We need the hand that slides under a wafer and holds it by vacuum. Datum: the wrist axis and the mounting face (z = 0), x forward.

- Mount: four M4 on 50.8 mm at 45 degrees, 3 mm dowels at (0, ±12.5), clamped from above up to x = 33. A 3 mm tube rises through a 16 mm opening in the middle of the face. A housing of 29.5 mm inside radius encloses the rear.
- Vacuum, 0.8 bar below atmosphere, arrives from above at x = 25.5 through a 7 mm seal.
- An earth screw, M3, at x = -16.
- Wafer: up to 200 mm and 1 kg, centre at x = 176.5.
- Cassette: at most 4 mm thick from x = 76 on.
- The arm passes 2.5 mm below the mounting face; a loaded hand must not touch it.
- Sideways force on the wafer: 30 N, turning and accelerating together.
- Charge drains through 1e6 to 1e9 ohm.
- 200 a year.

A thin blade gets knocked, so I mill it from 7075, which takes more than softer grades before it stays bent. It is 3.5 mm thick at the root and 3 mm in the blade. With 10 N at the wafer's centre, 143 mm from the clamped part, the 51 mm wide blade bends 10 × 143³ / (3 × 71,700 × 115) = 1.2 mm. The tips sink a little more, still within 2.5 mm.

Two prongs, 62 mm over all, carry the wafer on a raised horseshoe land at 3.3 mm. In it runs a 5.5 mm groove of about 730 mm², which draws with 58 N. A fluoroelastomer coat with a friction of 0.5 then holds 1 kg against 34 N.

Vacuum runs in a channel in the underside, closed by a bonded foil in a 0.5 mm rebate. The coats are dissipative, and the earth thread stays bare.

The part in build123d (millimetres):

```python
"""Fork. The suction groove draws with 58 N; on its land, coated with fluoroelastomer (friction 0.5), 1 kg is held against 34 N."""

import math
from build123d import *

POCKET_R = 3.2
FORK_TAG = (-16, 0)
FACE_M4_PCD = 50.8
FACE_PINS = 25
FACE_BORE = 16
HOOD_R = 32.5
HOOD_WALL = 3
FORK_W, FORK_SPAN, FORK_GAP, FORK_L = 51, 62, 45, 201
FORK_STEP, FORK_WAIST, FORK_FLARE, WAFER_X, PORT_X = 66, 125, 163, 176.5, 137
FORK_T, BLADE_T, LAND_T, LAND_W, GROOVE_FLOOR, GROOVE_W, PORT_W = 3.5, 3, 3.3, 8, 2.7, 5.5, 4
FOIL_T, FOIL_W, FEED_X = 0.5, 12, 25.5
THREAD = {2: (0.4, 1.6, 2.4, 3.8, 1.5), 2.5: (0.45, 2.05, 2.9, 4.5, 2), 3: (0.5, 2.5, 3.4, 5.5, 2.5), 4: (0.7, 3.3, 4.5, 7, 3),
          5: (0.8, 4.2, 5.5, 8.5, 4), 6: (1, 5, 6.6, 10, 5), 8: (1.25, 6.8, 9, 13, 6)}
FIT = 0.02
DOWN = (Align.CENTER, Align.CENTER, Align.MAX)
Z = Vector(0, 0, 1)


def polar(r, angle):
    return r * math.cos(math.radians(angle)), r * math.sin(math.radians(angle))


def facing(way, points):
    """Places on a face whose outside lies toward way."""
    return [Location(Plane(origin=p, z_dir=way)) for p in points]


def circle_of(pcd, count, z, way=Z, start=0):
    return facing(way, [(*polar(pcd / 2, start + 360 * k / count), z) for k in range(count)])


def drilled(places, d, depth):
    with Locations(*places):
        Cylinder(d / 2, depth, align=DOWN, mode=Mode.SUBTRACT)


def cleared(places, m, depth):
    drilled(places, THREAD[m][2], depth)


def sharp(sketch):
    """The vertices at which an outline turns a corner toward its own side."""
    found = []
    for face in sketch.faces():
        for v in face.vertices():
            ways = [e.tangent_at(0) if (e @ 0 - Vector(v)).length < 1e-4 else -e.tangent_at(1) for e in face.edges() if not e.is_closed and min((e @ t - Vector(v)).length for t in (0, 1)) < 1e-4]
            if len(ways) == 2 and ways[0].dot(ways[1]) > -0.995 and face.is_inside(Vector(v) + (ways[0] + ways[1]).normalized() * 0.1):
                found.append(v)
    return found


FACE_DOWELS = [(0, y / 2) for y in (-FACE_PINS, FACE_PINS)]


def foil_outline(less=0):
    with BuildSketch() as outline:
        with Locations(((FEED_X + PORT_X) / 2, 0)):
            SlotCenterToCenter(PORT_X - FEED_X, FOIL_W - 2 * less)
    return outline.sketch


def horseshoe(width, to):
    """A band along the middle of the fork's prongs."""
    r = (FORK_GAP + FORK_SPAN) / 4
    with BuildSketch() as band:
        with Locations((WAFER_X + 50, 0)):
            SlotCenterToCenter(100, 2 * r + width)
            SlotCenterToCenter(100, 2 * r - width, mode=Mode.SUBTRACT)
        Rectangle(2 * to, 100, mode=Mode.INTERSECT)
    return band.sketch


root_r = HOOD_R - HOOD_WALL - 0.5
heel = -math.sqrt(root_r**2 - (FORK_W / 2) ** 2)
with BuildPart() as fork:
    with BuildSketch() as plan:
        with BuildLine():
            RadiusArc((-root_r, 0), (heel, FORK_W / 2), root_r)
            FilletPolyline((heel, FORK_W / 2), (FORK_WAIST, FORK_W / 2), (FORK_FLARE, FORK_SPAN / 2), (FORK_L, FORK_SPAN / 2), radius=60)
            Polyline((FORK_L, FORK_SPAN / 2), (FORK_L, FORK_GAP / 2), (WAFER_X, FORK_GAP / 2))
            RadiusArc((WAFER_X, FORK_GAP / 2), (WAFER_X - FORK_GAP / 2, 0), -FORK_GAP / 2)
            mirror(about=Plane.XZ)
        make_face()
        fillet(plan.vertices().group_by(Axis.X)[-1], 1)
    extrude(amount=FORK_T, dir=Z)
    with Locations((FORK_STEP, 0, LAND_T)):
        Box(FORK_L, 2 * FORK_SPAN, FORK_T, align=(Align.MIN, Align.CENTER, Align.MIN), mode=Mode.SUBTRACT)
    with BuildSketch(Plane.XY.offset(BLADE_T)) as blade:  # the wafer lies only on the land round the suction groove
        with Locations((FORK_STEP, 0)):
            Rectangle(FORK_L, 2 * FORK_SPAN, align=(Align.MIN, Align.CENTER))
        add(horseshoe(LAND_W, FORK_L - 2), mode=Mode.SUBTRACT)
        with Locations((PORT_X + 6, 0)):
            SlotCenterToCenter(12, LAND_W, mode=Mode.SUBTRACT)
        fillet([v for v in sharp(blade.sketch_local) if abs(v.Y) < 5], POCKET_R)
    extrude(amount=FORK_T, mode=Mode.SUBTRACT)
    groove_r, groove_end = (FORK_GAP + FORK_SPAN) / 4, FORK_L - 6
    with BuildSketch(Plane.XY.offset(GROOVE_FLOOR)):
        add(horseshoe(GROOVE_W, groove_end))
        with Locations((groove_end, groove_r), (groove_end, -groove_r)):
            Circle(GROOVE_W / 2)
        with Locations(((PORT_X + WAFER_X - groove_r) / 2, 0)):
            SlotCenterToCenter(WAFER_X - groove_r - PORT_X, PORT_W)
    extrude(amount=FORK_T, mode=Mode.SUBTRACT)
    extrude(foil_outline(), FOIL_T, mode=Mode.SUBTRACT)  # the vacuum channel and its cover's rebate
    extrude(foil_outline(4), FOIL_T + 0.8, mode=Mode.SUBTRACT)
    drilled(facing(Z, [(FEED_X, 0, FORK_T)]), 2.5, FORK_T - 1)
    drilled(facing(Z, [(PORT_X, 0, FORK_T)]), 2, FORK_T - 1)
    drilled(facing(Z, [(0, 0, FORK_T)]), FACE_BORE, FORK_T)
    cleared(circle_of(FACE_M4_PCD, 4, FORK_T, start=45), 4, FORK_T)
    drilled(facing(Z, [(*p, FORK_T) for p in FACE_DOWELS]), 3 + FIT, FORK_T)
    drilled(facing(Z, [(*FORK_TAG, FORK_T)]), 3, FORK_T)  # a bare thread for the bonding screw

result = fork.part
```
